- Forms the threaded outlet under a drone's spray tank.
- Datum: the tank's flat underside, on the outlet's axis.
- The tank is rotationally moulded HDPE, 3 mm thick, with a 30 mm hole here.
- A cap with an M36 × 2 thread, 16.5 mm deep inside, screws on from below by hand, at up to 6 N m. Its flat gasket is 1.6 mm thick when squeezed. Fingers need a few millimetres above the cap.
- A strainer stands on the cap and reaches up into the tank: 21 mm flange, 20 mm body, 36 mm tall. It is drawn out with the cap for cleaning.
- It must never leak: 10 L of pesticide stands above it.
- 400 a year.

Rotational moulding can't give a thread that seals, so the neck is a separate turned piece. It is HDPE like the tank, so the two can be spin-welded into one, with no seal to age. A 42 mm flange, 3 mm thick, meets the tank round its 30 mm hole on 679 mm². At 6 N m the weld sees about 6,000/(679 × 18) = 0.5 MPa. A 2.5 mm spigot centres the neck in the hole while it spins.

The neck hangs down 24 mm: about 15 inside the cap, 6 for fingers and 3 of flange. Its 25 mm bore passes the strainer's flange with 2 mm all round, and leaves more than 4 mm of wall under the thread. The end is cut flat for the gasket and chamfered to start the cap.

For 400 a year, turning from rod needs no mould.

CAD program (CadQuery, mm):

```python
"""Outlet neck."""

import cadquery as cq

OUTLET_D = 36
OUTLET_H = 24
OUTLET_BORE = 25
SUMP_HOLE = 30
NECK_SPIGOT = 2.5
OUTLET_OUTSIDE = [(OUTLET_D / 2 - 1.3, -OUTLET_H), (OUTLET_D / 2, 1.3 - OUTLET_H), (OUTLET_D / 2, -3), (21, -3), (21, 0)]
OUTLET_INSIDE = [(OUTLET_BORE / 2 + 0.5, -OUTLET_H), (OUTLET_BORE / 2, -OUTLET_H + 0.5), (OUTLET_BORE / 2, NECK_SPIGOT)]
OUTLET_FOOT = [(SUMP_HOLE / 2 - 0.5, NECK_SPIGOT), (SUMP_HOLE / 2, NECK_SPIGOT - 0.5), (SUMP_HOLE / 2, 0)]


def about_z(points):
    """Half a section, as (radius, z), to revolve about Z."""
    return cq.Workplane("XZ").polyline(points).close()


neck = about_z(OUTLET_OUTSIDE + OUTLET_FOOT[::-1] + OUTLET_INSIDE[::-1]).revolve(360, (0, 0, 0), (0, 1, 0))

result = neck
```
